Cooling air leaves an alternator through eight windows in a round housing of 940 mm outside diameter. Two of these screens, one for each side, keep fingers off the fan, whose rim turns 50 mm inside the housing's surface; at that distance a slot may be 8 mm wide at most. Measured from the engine-side face, the smooth surface runs from 99 to 299 mm and the windows from 115 to 285. The windows are 33° wide at 45° pitch, with one centred at the top. M8 tapped holes lie at 199 mm, 22.5° either side of the top and of the bottom. Each screen passes about 1.25 m³/s of warm air. 120 are needed a year.

A rolled sheet that lies flat on the housing needs no frame, so each screen is 1.5 mm DC01, laser-cut flat and rolled to the 470 mm radius. It is 190 mm wide and laps the windows by about 10 mm at both edges. Two M8 screws hold it, in 9 mm holes.

Slots 8 mm wide meet the finger rule. They run 160 mm along the axis at 1.6° pitch, about 13 mm, and only over the windows, so the sheet stays whole where the housing is solid. 75 slots give 0.096 m², and the air leaves at 1.25 / 0.096 = 13 m/s.

Each screen spans 178°, which makes it easy to fit. But it leaves a 16 mm gap at each joint, and a window lies behind it. That breaks the 8 mm limit, so the guard cannot pass as drawn. Before it is made, each screen must be lengthened to 179.4°: the gap is then 0.6°, or 5 mm, and the screen still goes on from the side.

CAD program (CadQuery, mm):

```python
"""Outlet screen.

x = 0 is the housing's engine-side face, and the windows lie toward -x. The screen is drawn with its middle at the top (+z);
it is fitted turned 90 degrees about x, to one side or the other, so that its joints lie at the top and the bottom.
"""

import math

import cadquery as cq


def span(limits):
    return limits[1] - limits[0]


def middle(limits):
    return (limits[0] + limits[1]) / 2


def polar(length, angle):
    return length * math.cos(math.radians(angle)), length * math.sin(math.radians(angle))


CLEAR = {5: 5.5, 6: 6.6, 8: 9, 10: 11, 12: 13.5, 16: 17.5, 20: 22, 24: 26}
FINGER_SLOT = 8  # ISO 13857: the widest slot in a guard that stands 20 to 80 from what moves
ADAPTOR_R = 470
ADAPTOR_WINDOW_X = (-285, -115)
SCREEN_X, SCREEN_THICK, SCREEN_ARC, SCREEN_SCREWS = (-294, -104), 1.5, 178, (-67.5, 67.5)


def across(x):
    """The plane at x; a sketch on it has y and z, and it looks toward +x."""
    return cq.Workplane("YZ", origin=(x, 0, 0))


part = across(SCREEN_X[0]).circle(ADAPTOR_R + SCREEN_THICK).circle(ADAPTOR_R).extrude(span(SCREEN_X))
part = part.cut(
    across(0)
    .polyline([(0, 0), polar(900, 90 + SCREEN_ARC / 2), (-900, -900), (900, -900), polar(900, 90 - SCREEN_ARC / 2)])
    .close()
    .extrude(SCREEN_X[0])
)

for start, count in ((3, 9), (30.6, 19), (75.6, 19), (120.6, 19), (164.2, 9)):
    part = part.cut(
        across(ADAPTOR_WINDOW_X[0] + 5)
        .polarArray(ADAPTOR_R, start, 1.6, count, fill=False)
        .rect(20, FINGER_SLOT)
        .extrude(span(ADAPTOR_WINDOW_X) - 10)
    )

for angle in SCREEN_SCREWS:
    part = part.cut(
        cq.Workplane("XY", origin=(middle(SCREEN_X), 0, ADAPTOR_R + SCREEN_THICK))
        .circle(CLEAR[8] / 2)
        .extrude(-5)
        .rotate((0, 0, 0), (1, 0, 0), angle)
    )

result = part
```
